A toy robot's face has a mouth opening that wants a dark, glossy lens, flush with the face. Children will pick at it and push it, and it must never come out forwards as a small part.

Datum: centre of the head, x sideways, y up, z forward. The face is a sphere of radius 35.6 mm about z = −0.6, with a 1.6 mm wall. The opening runs straight back along z. Its edge is a smooth closed curve, symmetrical about x = 0, through (0, −16.1), (3.4, −15.8), (6, −16.8), (5.7, −19.5), (2.9, −22) and (0, −22.7). It widens slightly towards the inside. The lens is fitted from inside before the head is closed. We need 100,000 a year.

The opening fixes the outline, so what is left to choose is how the lens stays in. I give it a flange behind the face, 1 mm wider than the opening all round and 1 mm thick. A pull from outside then loads the flange and not only the cement.

The lens fills the opening with 0.1 mm of play a side, and its front lies on the face's own sphere. The flange follows the inside of the wall with a 0.1 mm gap for cement. Square to its face the lens is 2.7 mm thick.

It is injection moulded in ruby-tinted polycarbonate, which gives the gloss and depth of colour without paint and doesn't crack when it is poked. The sides taper towards the front like the opening, so lens and mould part along z without a slide.

CAD program (CadQuery, mm):

```python
"""Mouth lens."""

import math
import cadquery as cq

WALL = 1.6
RIB_DRAFT = 0.75
PLAY = 0.1  # a side, where a piece is trapped
BOND = 0.1
HEAD_R, HEAD_SET = 35.6, 0.6  # each half is a ball whose centre lies so far beyond the seam
MOUTH = [(0, -16.1), (3.4, -15.8), (6, -16.8), (5.7, -19.5), (2.9, -22), (0, -22.7)]


def lean(length, draft):
    return abs(length) * math.tan(math.radians(draft))


def both(half):
    """A whole outline from its right half."""
    return [*half, *((-x, y) for x, y in half[::-1] if x)]


def outline(points, z=0, inset=0):
    """A smooth closed wire through clockwise points, moved in by inset."""
    spots = [cq.Vector(x, y, z) for x, y in points]
    corners, parameters = [], [0]
    for before, spot, after in zip(spots[-1:] + spots[:-1], spots, spots[1:] + spots[:1]):
        along = (spot - before).normalized() + (after - spot).normalized()
        corners.append(spot + cq.Vector(along.y, -along.x, 0).normalized() * inset)
        parameters.append(parameters[-1] + (after - spot).Length ** 0.7)
    return cq.Wire.assembleEdges([cq.Edge.makeSpline(corners, periodic=True, parameters=parameters)])


def prism(points, z0, z1, draft, inset=0):
    """An outline drawn from z0 to z1. It narrows on the way by its draft, or widens if that is negative."""
    wires = [outline(points, z0, inset), outline(points, z1, inset + lean(z1 - z0, draft))]
    return cq.Workplane(obj=cq.Solid.makeLoft(wires, True))


def head_ball(inset=0):
    return (
        cq.Workplane("XY")
        .sphere(HEAD_R - inset)
        .rotate((0, 0, 0), (0, 0, 1), -90)
        .translate((0, 0, -HEAD_SET))
    )


def window(points, inset=0):
    return prism(both(points), 15, 40, RIB_DRAFT, inset - 0.15)


lens = head_ball().cut(head_ball(WALL + BOND + 1)).intersect(window(MOUTH, PLAY))
flange = head_ball(WALL + BOND).cut(head_ball(WALL + BOND + 1)).intersect(window(MOUTH, -1))

result = lens.union(flange)
```
